The idle end of a ball screw turns in a small bearing, and the hole behind that bearing needs closing against weld spatter and fingers.

The bearing sits in a plain 26 mm bore through a 12 mm aluminium end plate. It fills the first 8 mm from the inner face; the shaft ends level with it. Its outer ring must stay free to creep in and out as the steel screw and its 750 mm aluminium body warm and cool by as much as 30 °C. The cover goes on from outside and carries no load. It should need no room for screws, because other fasteners already crowd the plate.

The machine's mounting face is 34 mm from the screw's axis, so stay inside that. We build 600 a year. The cover is in plain view.

With no load and no screws, a press fit is enough. The cap is turned from 6061 bar. Its spigot is 26.06 mm across, 0.06 mm over the bore, with a 0.3 mm lead chamfer to start it straight.

The spigot is 3 mm long. The plate leaves 4 mm behind the bearing, so 1 mm stays free. Over 750 mm and 30 °C, aluminium and steel differ by about 750 × 30 × 11 × 10⁻⁶ = 0.25 mm, and the ring can creep that far outward without touching.

The flange is 60 mm across. It seats on the plate as a depth stop and stays 4 mm inside the mounting face. The cap stands 20 mm high, with a 3 mm chamfer round its outer edge and a 6 mm hole through the middle. That hole keeps fingers out but not fine spatter, so it needs a plug.

Every surface is round, so two chuckings on a lathe finish it before anodising.

CAD program (FreeCAD, mm):

```python
"""Bearing cap."""

import FreeCAD as App
import Part
from FreeCAD import Vector

IDLE_BEARING = (10, 26, 8)
CAP_D, CAP_H = 60, 20


def turned(profile):
    """Revolves (diameter, z) corners about z."""
    points = [Vector(d / 2, 0, z) for d, z in profile]
    face = Part.Face(Part.makePolygon(points + points[:1]))
    return face.revolve(Vector(0, 0, 0), Vector(0, 0, 1), 360)


CAP_SPIGOT = IDLE_BEARING[1] + 0.06
BEARING_CAP = [(6, -3), (CAP_SPIGOT - 0.6, -3), (CAP_SPIGOT, -2.7), (CAP_SPIGOT, 0), (CAP_D, 0), (CAP_D, CAP_H - 3), (CAP_D - 6, CAP_H), (6, CAP_H)]

result = turned(BEARING_CAP)
Part.show(result)
```
